The backbone of a robot hand: it hangs from an adapter plate and carries a row of five grippers. Datum: the middle of the adapter's face, y along the row, x across it.
- Adapter: M5 screws at y = ±45 and 3 mm dowel holes at x = 8.4, y = ±36.
- The gripper row bolts to the opposite face with M5 at y = ±63, and has dowel holes at the same x and y. The row is 200 mm long.
- On the −x side, 25 mm from the adapter: a valve block on two M5 44 mm apart, and a hose bracket on two M5 about 18 apart. Fitters want to shift both along the row.
- Load: 2.5 kg centred 160 mm from the adapter, shaken sideways at 2 g.
- Light, wipeable, closed ends. 3,000 a year.

Eight M5 screws on three faces, some of them adjustable, call for slots instead of threads. I saw 200 mm from an extruded 6063-T6 profile, 22.5 × 45 mm, with a slot in each of those faces: 6.2 mm mouth, 11 mm inside, 7.5 deep. Nuts slide in from the ends, and stock caps close them. Milling a block would cost more and still need eight threads.

The sideways shake gives 2.5 × 19.6 × 0.16 = 7.8 N m at the adapter. Across half the 22.5 mm width that asks for about 700 N from two M5 screws, which is little. Two closed cores take out weight that the load does not need.

Slots don't locate anything, so each of the two main faces gets two reamed holes for 3 mm dowels, 5.7 deep. At x = 8.4 they fall in the solid corner beside the slot and end short of the cores. The beam is anodised for wiping, but that alone would leave slots that can't be wiped: about 100 mm on the adapter's face and as much on the −x side, 7.5 deep and wider inside than at the mouth. So stock cover strip for slot 6 closes them, about 0.2 m a beam, cut to the open lengths and pressed in once the adapter, valve block and hose bracket are set. The nuts reach a few millimetres past the parts that they hold, so the strip's underside is trimmed there to clear them. Fitters who shift the block or the bracket cut the strip beside it anew.

CAD program (CadQuery, mm):

```python
"""Beam, drawn upside down: z = 0 on the adapter's face, z toward the grippers."""

import cadquery as cq

PRESS = 0.01
DOWEL, DOWEL_LENGTH, DOWEL_OUT = 3, 8, 2.3
BEAM_WIDTH = 22.5
BEAM_HEIGHT = 45
BEAM_LENGTH = 200
SIDE_SLOT_Z = 25
SLOT_MOUTH, SLOT_LIP, SLOT_WIDTH, SLOT_DEPTH = 6.2, 2, 11, 7.5  # slot 6 of profile systems; cover strip closes its open lengths
BEAM_DOWEL = (8.4, 36)
BEAM_CORES = [(0, 13.5, 18.5, 8), (3.75, 27.5, 11, 16)]  # x, z, width, height
OVER = cq.Location((0, 0, 0), (1, 0, 0), 180)


def blind_hole(d, depth, pilot, drilled):
    """A tapped or reamed hole below z = 0, with its pilot and the drill's point."""
    return (
        cq.Workplane("XZ")
        .polyline([(0, 0), (0, -drilled - 0.18 * pilot), (pilot / 2, -drilled), (pilot / 2, -depth), (d / 2, -depth), (d / 2, 0)])
        .close()
        .revolve(360, (0, 0, 0), (0, 1, 0))
    )


def reamed(d, depth):
    return blind_hole(d, depth, d - 0.2, depth + 1)


def beam_dowels(z=0):
    return [cq.Location((BEAM_DOWEL[0], side * BEAM_DOWEL[1], z)) for side in (-1, 1)]


def beam_dowel_seats():
    """Two toward the adapter, then two toward the gripper row."""
    return [place * OVER for place in beam_dowels()] + beam_dowels(BEAM_HEIGHT)


def rounded_bar(width, height, radius):
    """A bar along y, centred on the origin, with its long edges rounded."""
    return cq.Workplane("XY").box(width, BEAM_LENGTH, height).edges("|Y").fillet(radius)


slot = (
    cq.Workplane("XY")
    .box(SLOT_MOUTH, BEAM_LENGTH, 3 * SLOT_LIP)
    .union(
        cq.Workplane("XY", origin=(0, 0, SLOT_LIP))
        .box(SLOT_WIDTH, BEAM_LENGTH, SLOT_DEPTH - SLOT_LIP, centered=(True, True, False))
    )
)

beam = (
    rounded_bar(BEAM_WIDTH, BEAM_HEIGHT, 1.5)
    .translate((0, 0, BEAM_HEIGHT / 2))
    .cut(slot)
    .cut(slot.rotate((0, 0, 0), (0, 1, 0), 180).translate((0, 0, BEAM_HEIGHT)))
    .cut(slot.rotate((0, 0, 0), (0, 1, 0), 90).translate((-BEAM_WIDTH / 2, 0, SIDE_SLOT_Z)))
)
for x, z, width, height in BEAM_CORES:
    beam = beam.cut(rounded_bar(width, height, 1).translate((x, 0, z)))

dowel_hole = reamed(DOWEL - 2 * PRESS, DOWEL_LENGTH - DOWEL_OUT).val()
for seat in beam_dowel_seats():
    beam = beam.cut(cq.Workplane(obj=dowel_hole.moved(seat)))

result = beam
```
